- Turning member of a spring-applied holding brake: it is squeezed between a fixed steel plate and a steel armature, and must hold at least 1 Nm.
- Datum: shaft axis and the plate's rubbing face; positive toward the armature.
- Squeeze: 137 N. Released, the disc floats in 0.12 mm of total gap.
- Hub: square, 19 across flats, corner radius 3, from −4.9 to +2.1. Turning play up to 1°.
- Plate: bore 28.6, from 0 to −2.1. Armature: bore 14, outside 48.
- Spacers of 5 mm stand on a radius of 21.1. They are ground to suit the disc's measured thickness.
- The hub enters from the plate's side, with the brake already stacked.
- Up to 120 °C, dry. 50,000 a year.

Torque for a given squeeze grows with radius, so the disc rubs as far out as the spacers allow: a ring from 30 to 36.4 mm across, 0.4 mm clear of them. Inside it both faces are relieved by 0.2 mm. At a mean radius of 16.6 mm, 2 × 0.28 × 137 N holds 1.27 Nm even with poor friction.

The material is a phenolic friction compound, hot pressed. The rubbing faces are then machined to 3 mm, because the thickness enters the brake's gap, and the square is broached.

The hub overlaps the disc proper by only about 2 mm. A boss, 27.6 mm across, reaches 2 mm into the plate's bore and roughly doubles that. It leaves about 1.5 mm of wall at the square's corners.

The 19.08 mm square slides freely and gives 0.7° of play. A 45° lead-in at the boss's end, where the wall is down to 0.8 mm, finds the hub during assembly.

The model, in CadQuery:

```python
"""Friction disc. The boss reaches into the plate's bore, and leads the hub in."""

import cadquery as cq

DISC_D, DISC_T, DISC_RELIEF_D, DISC_RELIEF = 36.4, 3, 30, 0.2
DISC_BOSS_D, DISC_BOSS_L = 27.6, 2
HUB_AF = 19
HUB_R = 3
HUB_PLAY = 0.08


def half_section(corners):
    """(radius, z) corners, to be revolved about z."""
    return cq.Workplane("XZ").polyline(corners).close()


def rounded(size, radius, height, z=0, grow=0):
    return (
        cq.Workplane("XY", origin=(0, 0, z))
        .rect(size[0] + 2 * grow, size[1] + 2 * grow)
        .extrude(height)
        .edges("|Z")
        .fillet(radius)
    )


DISC_HOLE, DISC_HOLE_R, DISC_LEAD_IN = HUB_AF + HUB_PLAY, HUB_R - 0.2, 0.6
stock = 0

r, relief, boss, top = DISC_D / 2, DISC_RELIEF_D / 2, DISC_BOSS_D / 2, DISC_T + stock
size = (DISC_HOLE, DISC_HOLE)
reach = DISC_HOLE / 2 + 0.1

disc = (
    half_section([(0, -DISC_BOSS_L), (boss - 0.05, -DISC_BOSS_L), (boss, DISC_RELIEF), (relief - 0.5, DISC_RELIEF),
                  (relief, -stock), (r, -stock), (r - 0.1, top), (relief, top),
                  (relief - 0.5, DISC_T - DISC_RELIEF), (0, DISC_T - DISC_RELIEF)])
    .revolve(360, (0, 0, 0), (0, 1, 0))
    .cut(rounded(size, DISC_HOLE_R - stock, DISC_T + DISC_BOSS_L, z=-DISC_BOSS_L, grow=-stock))
)

# The lead-in runs round the hole's edge on the boss
disc = (
    disc.edges(cq.selectors.BoxSelector((-reach, -reach, -DISC_BOSS_L - 0.1),
                                        (reach, reach, -DISC_BOSS_L + 0.1), boundingbox=True))
    .chamfer(DISC_LEAD_IN + stock)
)

result = disc
```
